In the tail of a drone's body, a small cross wall holds up the rear of the avionics tray and backs a landing skid. Cooling air for the motor must get past it.

Datum: centre line and parting plane; the wall stands 526 mm behind the nose.
- The tray's underside is 0.5 mm above the datum.
- The inside of the belly is 17.5 mm below it at the centre, 16.5 at 20 mm out and 13 at 43 mm out.
- Two fore-and-aft keels, 3 mm thick, stand 37 mm either side of the centre. Each has a notch, 1.7 mm wide and open at the top, whose floor is 7 mm below the datum.
- The skid's tongue, 4 mm wide, stands against the aft face at the centre, with its front end at 526.85 mm.
- Load: the skid pushes up with 27 N at the centre.
- 10 a year.

This is a flat wall with a curved lower edge, so I laser-cut it from 1.5 mm birch plywood. Its aft face then lies at 526.75 mm, a glue line ahead of the skid's tongue.

It is 86 mm wide, just enough to reach past both keels; air can pass outside it too. Two slots, 3.2 mm wide and open at the bottom, drop over the keels and stop 7 mm below the datum, where the keels' notches begin. That locates the wall in height and along the body, and leaves 7.5 mm of wood above each slot. The skid's push would lift the wall out of the notches, so it is glued to the keels: 13.5 N on the 21 mm² of each slot's two sides is 0.6 MPa, which wood glue bears easily.

The straight top edge carries the tray. Two round-ended openings, 20 x 7 mm, let air through 18 mm either side of the centre. The middle stays solid behind the tongue.

With 27 N between keels 74 mm apart, the moment is 500 N mm. At the 18 mm deep centre that is 500/81 = 6 MPa. The strips above and below each opening, at least 4.5 mm high, are stressed more. Each takes about half of the 13.5 N shear over 20 mm: 6.75 x 10 = 68 N mm, and 68/5.1 = 13 MPa. The wall's own bending, 257 N mm there, adds a pull or push of 21 N, or 3 MPa. Birch plywood bears 30 MPa or more, so 16 MPa is safe.

The model, in build123d:

```python
"""Tail former. It carries the rear of the avionics tray, and backs the tail skid."""

import functools
import math
from build123d import *

UP, DOWN = 1, -1
PORT, STARBOARD = 1, -1
BOND = 0.1  # glue line
BODY_STEP = 40
BODY_ROWS = [
    (0, 554, 71, 41, 0.40, 0.46),
    (32, 554, 66, 39, 0.39, 0.46),
    (108, 554, 53, 31, 0.38, 0.43),
    (176, 554, 40, 23, 0.34, 0.38),
    (220, 554, 32, 18, 0.30, 0.33),
    (246, 557, 28, 16, 0.28, 0.31),
    (266, 564, 26, 15, 0.28, 0.31),
]
ROOT_X, SEAM_X = BODY_STEP * (len(BODY_ROWS) - 1), 750
SEAM_ROW = (504, 676, 13, 9, 0.28, 0.31)  # less camber than the root: aerodynamic washout
FOIL_CROWN = 0.26
FOIL_TAPER = 0.55
REFLEX = 0.07  # slope by which the mean line turns up at the tail; with it the wing trims at 18 m/s with its elevons in line
TAIL_HALF, TAIL_UP, TAIL_DOWN = 100, 44, 15  # motor fairing
EDGE_HALF = 0.4  # half of the trailing edge's thickness
SKIN = 0.75
COVER_T = SKIN + BOND  # the wall's lower edge lies this far inside the outer face of the belly
PLY, THICK_PLY = 1.5, 3
FRONT_TRAY_Y = (89, 246)
REAR_FRAME_Y = 430
REAR_TRAY_Z = 2
TAIL_FORMER_Y = 526
FORMER_Y = FRONT_TRAY_Y[0] - PLY / 2
BEARER_Y = 238.5
KEEL_X = 37
KEEL_LAPS = {FORMER_Y: -16, BEARER_Y: -26, REAR_FRAME_Y: -14, TAIL_FORMER_Y: -7}  # height at which a keel laps each cross member


def between(rows, at, end_rate=None):
    """The row at a place, on curves that run through the rows (place, sizes ...) without overshoot."""
    def rate(i):
        chords = [[(v - u) / (b[0] - a[0]) for u, v in zip(a, b)] for a, b in zip(rows[max(i - 1, 0):i + 1], rows[max(i, 1):i + 2])]
        if i == len(rows) - 1 and end_rate:
            return [1, *end_rate]
        return [(p + q) / 2 if p * q > 0 else 0 for p, q in zip(chords[0], chords[-1])]
    k = max(i for i in range(len(rows) - 1) if i == 0 or rows[i][0] <= at)
    h = rows[k + 1][0] - rows[k][0]
    t = (at - rows[k][0]) / h
    return [(1 + 2 * t) * (1 - t) ** 2 * a + t * (1 - t) ** 2 * h * p + t * t * (3 - 2 * t) * b + t * t * (t - 1) * h * q
            for a, b, p, q in zip(rows[k], rows[k + 1], rate(k), rate(k + 1))]


def panel_row(x):
    return [a + (b - a) * (x - ROOT_X) / (SEAM_X - ROOT_X) for a, b in zip(BODY_ROWS[-1], SEAM_ROW)]


@functools.cache
def row(x):
    if abs(x) >= ROOT_X:
        return panel_row(abs(x))
    rows = [(k * BODY_STEP, *BODY_ROWS[abs(k)]) for k in range(-1, len(BODY_ROWS))]
    return between(rows, abs(x), [b - a for a, b in zip(panel_row(0), panel_row(1))])[1:]


def foil(t, high, crown, end=EDGE_HALF):
    """Height of one side of a section at t, the root of the chord fraction: high at the crown, end at the tail."""
    shift = crown * (1 - FOIL_CROWN) / (FOIL_CROWN * (1 - crown))
    shape = lambda r: r * (1 - r * r) * (1 - FOIL_TAPER * r * r)
    return (high - end * crown ** 5) * shape(t / math.sqrt(t * t + shift * (1 - t * t))) / shape(math.sqrt(FOIL_CROWN)) + end * t ** 10


def reflex(t, chord):
    """How far the mean line dips ahead of the tail."""
    return REFLEX * chord * t ** 6 * (1 - t * t)


def spot(x, t, side):
    nose, tail, top, belly, top_crown, belly_crown = row(x)
    high, crown, end = (top, top_crown, TAIL_UP) if side == UP else (belly, belly_crown, TAIL_DOWN)
    fairing = math.cos(math.pi / 2 * min(abs(x) / TAIL_HALF, 1)) ** 2
    wing = math.sin(math.pi / 2 * min(max(abs(x) - TAIL_HALF, 0) / (ROOT_X - TAIL_HALF), 1)) ** 2
    return Vector(x, nose + (tail - nose) * t * t, side * foil(t, high, crown, EDGE_HALF + (end - EDGE_HALF) * fairing) - wing * reflex(t, tail - nose))


def outward(x, t, side):
    along, across = spot(x, t + 1e-4, side) - spot(x, t - 1e-4, side), spot(x + 0.01, t, side) - spot(x - 0.01, t, side)
    return across.cross(along).normalized() * side


def under(x, t, side, wall):
    """The point of the section at x that lies a wall's thickness under the skin."""
    n = outward(x, t, side)
    return spot(x, t, side) - Vector(0, n.Y, n.Z) * (wall / (n.Y ** 2 + n.Z ** 2))


def skin_z(x, y, side, wall=0.0):
    nose, tail = row(x)[:2]
    t = math.sqrt(max(y - nose, 0) / (tail - nose))
    for _ in range(6 if wall else 0):
        t = math.sqrt(max(t * t + (y - under(x, t, side, wall).Y) / (tail - nose), 0))
    return under(x, t, side, wall).Z


def curve(points):
    return Edge.make_spline(points, parameters=list(range(len(points))))


def closed(*edges):
    """A wire through these edges, with straight lines across the gaps between them."""
    gaps = [(a @ 1, b @ 0) for a, b in zip(edges, edges[1:] + edges[:1])]
    return Wire([e for edge, (p, q) in zip(edges, gaps) for e in [edge] + ([Edge.make_line(p, q)] if (p - q).length > 1e-5 else [])])


def both_halves(half):
    return [*half, *[(-x, y) for x, y in half[::-1]]]


def cross_member(y, half, thick, *top):
    """The outline of a former, X across and Y up: it stands on the belly, and is slotted from below for the keels. top: its port half, from outside in."""
    belly = [Vector(x, max(skin_z(x, y + way * thick / 2, DOWN, COVER_T) for way in (1, -1))) for x in (half * k / 10 for k in range(-10, 11))]
    corners = both_halves(top)
    with BuildSketch() as outline:
        add(Face(closed(curve(belly), *[Edge.make_line(a, b) for a, b in zip(corners, corners[1:])])))
        with Locations(*[(way * KEEL_X, KEEL_LAPS[y]) for way in (PORT, STARBOARD)]):
            Rectangle(THICK_PLY + 2 * BOND, 40, align=(Align.CENTER, Align.MAX), mode=Mode.SUBTRACT)
    return outline.sketch


half = KEEL_X + 6
with BuildPart() as plate:
    with BuildSketch():
        add(cross_member(TAIL_FORMER_Y, half, PLY, (half, REAR_TRAY_Z - PLY)))
        with Locations(*[(x, REAR_TRAY_Z - 9.5) for x in (-18, 18)]):  # cooling air
            SlotOverall(20, 7, mode=Mode.SUBTRACT)
    extrude(amount=PLY / 2, both=True)

result = plate.part
```
